- Finger of a pneumatic gripper. Two of them pinch the 0.6 mm wall of a steel shell between rubber pads.
- Ten in each robot, so 15,000 a year; all ten should be the same piece.
- Datum: top face of the gripper's slide, 30 mm in the closing direction by 40 mm across. Two M6 threads, 13 mm deep, lie 11 mm to either side of its middle.
- When closed, the shell's surface is 17.5 mm from the slide's middle. The rim starts 18 mm above the slide, and nothing may touch the shell more than 50 mm beyond the rim.
- Pad: 25 mm across, 5 mm thick, with an M6 stud 8 mm long. It must lie wholly on the shell.
- Closing force 290 N. Indoors, some water.

Ten a robot makes this the piece to keep plain: a block sawn from flat bar, with three holes. The pad takes 5 of the 17.5 mm to the shell, so the block is 2 × 12.5 = 25 mm thick and sits centrally on the slide. It is 40 mm wide, like the slide.

The pad's thread is 38 mm up. The pad then covers 25.5 to 50.5 mm, clear of the rim's edge. The block ends at 56 mm, only 38 mm past the rim.

Two M6 × 50 screws go down from the top. Counterbores 16 mm deep leave 40 mm under the heads, so 10 mm of thread enters the slide. The pad's hole passes between the screws, with nearly 3 mm of wall to their counterbores.

Bending is 290 N × 38 mm = 11 N m. The screw holes lie in the middle of the 25 mm, where bending hardly loads the block, so the stress at the slide is about 2.7 MPa and 6061-T6 is ample. Tumbling takes off the burrs, and anodising protects against water.

The model, in build123d:

```python
"""Gripper jaw."""

import math
from dataclasses import dataclass
from functools import cache
from build123d import *

STOCK = 3  # left on a casting wherever it is machined
LEAD = 0.8  # lead-in chamfer of a seat
CENTRE = ((0, 0),)
CUT = Mode.SUBTRACT


@dataclass(frozen=True)
class Holes:
    """Like holes in a face. kind: drill, tap or ream. sink: diameter and depth of a counterbore."""
    face: Plane
    at: tuple
    d: float
    depth: float
    kind: str = "drill"
    blind: bool = False
    sink: tuple = ()
    pitch: float = 0  # if not coarse
    cone: float = 0  # diameter of a 90 degree countersink
    to_cone: bool = False  # reamed right down to the drill's point


@dataclass(frozen=True)
class Seat:
    """A round recess, bore or spot face. cored: the diameter that is open before it is cut. honed: sized to H7 after milling."""
    face: Plane
    d: float
    depth: float
    cored: float = 0
    at: tuple = CENTRE
    lead: float = LEAD
    honed: bool = False


@dataclass(frozen=True)
class Land:
    """A faced ring that stands free."""
    face: Plane
    d: float
    cored: float = 0


@dataclass(frozen=True)
class Spigot:
    """A pilot, and the faced ring round it."""
    face: Plane
    d: float
    pilot: float
    height: float


@dataclass(frozen=True)
class Flat:
    """Faced rectangles that stand free."""
    face: Plane
    length: float
    width: float
    at: tuple = CENTRE


@dataclass(frozen=True)
class Groove:
    """A slot with round ends along the face's x: a keyseat, or a flat across a shaft."""
    face: Plane
    length: float
    width: float
    depth: float


@dataclass(frozen=True)
class RingGroove:
    """A circlip's groove in a bore. Its face is the flank that bears."""
    face: Plane
    d: float
    width: float


def facing(way, x=0, y=0, z=0):
    """The plane through a point that looks along an axis ("-Y") or a vector."""
    if isinstance(way, str):
        way = [float(way[0] + "1") * (axis == way[1]) for axis in "XYZ"]
    out = Vector(*way).normalized()
    across = Vector(0, 1, 0) if abs(out.X) > 0.7 else Vector(1, 0, 0)
    return Plane((x, y, z), across - out * across.dot(out), out)


def both_sides(*points):
    return tuple((x, side * y) for x, y in points for side in (1, -1))


def tapped(face, at, d, depth):
    return Holes(face, at, d, depth, "tap", blind=True)


PITCH = {3: 0.5, 4: 0.7, 5: 0.8, 6: 1, 8: 1.25, 10: 1.5, 12: 1.75, 16: 2, 20: 2.5, 24: 3}  # ISO 261
DRILL_POINT = 140
JAW = (25, 40, 56)  # radial, across, high
PAD_STUD = (6, 8)
PAD_FACE = facing("-X", -JAW[0] / 2, 0, 38)
JAW_BOLTS, JAW_SEAT = both_sides((0, 11)), 40
JAW_CUTS = (Holes(facing("+Z", z=JAW[2]), JAW_BOLTS, 6.6, JAW[2], sink=(11, JAW[2] - JAW_SEAT)), tapped(PAD_FACE, CENTRE, PAD_STUD[0], 12))


def drum(face, d, z0, z1, mode=Mode.ADD, at=CENTRE):
    """Extrudes circles along a face's normal."""
    with BuildSketch(face.offset(z0)) as circles:
        with Locations(*at):
            Circle(d / 2)
    extrude(circles.sketch, z1 - z0, dir=face.z_dir, mode=mode)


def outline(points, r=0):
    """A polygon with rounded corners."""
    with BuildSketch() as shape:
        Polygon(*points, align=None)
        if r:
            fillet(shape.vertices(), r)
    return shape.sketch


def rectangle(x0, x1, y0, y1, r=0):
    return outline(((x0, y0), (x1, y0), (x1, y1), (x0, y1)), r)


def centred(length, width, r=0):
    return rectangle(-length / 2, length / 2, -width / 2, width / 2, r)


def prism(face, sketch, z0, z1, mode=Mode.ADD, soft=0, draft=0):
    """Extrudes a sketch along a face's normal; soft rounds the edges of its far end, and draft narrows it that way."""
    with BuildPart() as block:
        extrude(face.offset(z0) * sketch, z1 - z0, dir=face.z_dir, taper=draft)
        if soft:
            fillet(block.faces().sort_by(Axis(face.origin, face.z_dir))[-1].edges(), soft)
    add(block.part, mode=mode)


def spun(points, face=Plane.XY):
    """The solid that (r, z) points sweep about a face's normal."""
    with BuildPart() as solid:
        with BuildSketch(Plane.XZ):
            Polygon(*points, align=None)
        revolve(axis=Axis.Z)
    return face.location * solid.part


def pilot(holes):
    """Diameter, full depth and point length of the drill that opens these holes."""
    pitch = holes.pitch or PITCH.get(holes.d, 0)
    d = {"drill": holes.d, "tap": holes.d - pitch, "ream": round(holes.d - 0.3, 1)}[holes.kind]
    deeper = {"drill": 0, "tap": 3 * pitch, "ream": 0 if holes.to_cone else 2}[holes.kind] * holes.blind
    return d, holes.depth + deeper, d / 2 / math.tan(math.radians(DRILL_POINT / 2)) * (d <= 25)


def cutter(cut):
    """The room that one machined feature takes, about its own centre."""
    over = STOCK + 1
    with BuildPart() as room:
        if isinstance(cut, Flat):
            prism(Plane.XY, centred(cut.length + 4, cut.width + 4), 0, over)
        elif isinstance(cut, Land):
            drum(Plane.XY, cut.d + 4, 0, over)
        elif isinstance(cut, Spigot):
            r, rim = cut.pilot / 2, cut.d / 2 + 2
            add(spun([(r, 0), (rim, 0), (rim, cut.height + 1), (r - LEAD - 1, cut.height + 1), (r, cut.height - LEAD)]))
        elif isinstance(cut, Groove):
            with BuildSketch(Plane.XY.offset(-cut.depth)):
                SlotOverall(cut.length, cut.width)
            extrude(amount=cut.depth + over)
        elif isinstance(cut, RingGroove):
            drum(Plane.XY, cut.d, -cut.width, 0)
        elif isinstance(cut, Seat):
            r = cut.d / 2
            mouth = [(r, -cut.lead), (r + cut.lead, 0)] if cut.lead else []
            add(spun([(0, -cut.depth), (r, -cut.depth), *mouth, (r + cut.lead, over), (0, over)]))
        else:
            d, depth, point = pilot(cut)
            if cut.blind:
                add(spun([(0, -depth - point), (d / 2, -depth), (d / 2, 0), (0, 0)]))
            drum(Plane.XY, cut.d, -cut.depth - (not cut.blind), 1)
            if cut.sink:
                drum(Plane.XY, cut.sink[0], -cut.sink[1], 1)
            if cut.cone:
                add(spun([(0, -cut.cone / 2), (cut.cone / 2 + 1, 1), (0, 1)]))
    return room.part


def spots(face, at=CENTRE, height=0):
    """Places on a face, each with z along its normal."""
    return [face.location * Pos(x, y, height) for x, y in at]


def machine(cuts):
    """Takes machined features off the part that is being built."""
    if cuts:
        add([place * room for cut, room in zip(cuts, map(cutter, cuts)) for place in spots(cut.face, getattr(cut, "at", CENTRE))], mode=CUT)


def machined(blank, cuts):
    with BuildPart() as piece:
        add(blank)
        machine(cuts)
    return piece.part


def plate(sketch, thickness, *holes):
    """A flat cut piece; holes: (diameter, places)."""
    with BuildPart() as piece:
        extrude(sketch, thickness, dir=(0, 0, 1))
        for d, at in holes:
            drum(Plane.XY, d, 0, thickness, CUT, at)
    return piece.part


def sawn(length, width, height):
    return plate(centred(length, width), height)


@cache
def make_gripper_jaw():
    return machined(sawn(*JAW), JAW_CUTS)


result = make_gripper_jaw()
```
